We need a shaft for the rotors of a toy quadcopter, 400,000 a year. It runs in two oiled bronze bushes of 1.5 mm bore and has to hold the rotor down in its bearings.

Taking heights from the craft's floor, the bushes' outer flange faces are at z = 26.5 and 36.5, and the flanges are 4 mm across. The shaft is pushed up through both bushes from below. A nylon wheel with a 1.22 mm bore, countersunk at 60 degrees to 1.62 mm at its lower mouth, is then pressed on from above. Its underside must stop at 36.7 and its bore ends at 44. Leave 0.4 mm of end play in all.

In flight the rotor pulls up with 0.26 N and turns at up to 8,600 rpm. Its torque passes through the wheel, not the shaft. Expect damp air, and knocks on the propeller.

Lift has to end on something that cannot slip, so the shaft has a head, 2.8 mm across and 0.6 mm thick, under the lower bush. Heading stainless wire forms it without wasting stock, and the steel does not rust in damp air.

The journal is ground to 1.47 mm, which leaves 0.03 mm in the bushes. It ends in a small tapered step at z = 36.7. This step does not stop the wheel there: the wheel's 1.62 mm countersink passes over the 1.47 mm journal, and the wheel can sink 0.13 mm too far before the two touch, which leaves 0.27 mm of end play instead of 0.4. So the wheel must be pressed on against a slotted shim, 0.4 mm thick, laid on the upper bush's flange, with the shaft's head held up against the lower bush. The end play then comes from the shim and not from the operator.

Above the step the shaft is 1.3 mm thick. Knurling raises ridges, and on a full-size end they would scrape the bushes on the way through. From 1.3 mm they stay under the 1.5 mm bore, yet bite into the wheel's 1.22 mm one. The tip is chamfered to start the press fit.

The part in CadQuery (millimetres):

```python
"""Rotor shaft."""

import cadquery as cq

SEAM_Z = 36
BUSH_FLANGE_T = 0.5
TUBE_Z, END_PLAY = 27, 0.4
SHAFT_D, SHAFT_HEAD_D, SHAFT_HEAD_T, SHAFT_TOP_Z = 1.47, 2.8, 0.6, 44
KNURL_BLANK_D = 1.3
SHAFT_Z = TUBE_Z - BUSH_FLANGE_T - END_PLAY / 2
GEAR_HUB_Z = SEAM_Z + BUSH_FLANGE_T + END_PLAY / 2


def shaft_profile(journal_d=SHAFT_D):
    """Head, journal, and the thinner end that is knurled for the gear."""
    r, head, low = KNURL_BLANK_D / 2, SHAFT_HEAD_D / 2, SHAFT_Z - SHAFT_HEAD_T
    return [
        (0, low),
        (head - 0.2, low),
        (head, low + 0.2),
        (head, SHAFT_Z),
        (journal_d / 2, SHAFT_Z),
        (journal_d / 2, GEAR_HUB_Z),
        (r, GEAR_HUB_Z + 0.3),
        (r, SHAFT_TOP_Z - 0.4),
        (r - 0.2, SHAFT_TOP_Z),
        (0, SHAFT_TOP_Z),
    ]


result = (
    cq.Workplane("XZ")
    .polyline(shaft_profile())
    .close()
    .revolve(360, (0, 0, 0), (0, 1, 0))
)
```
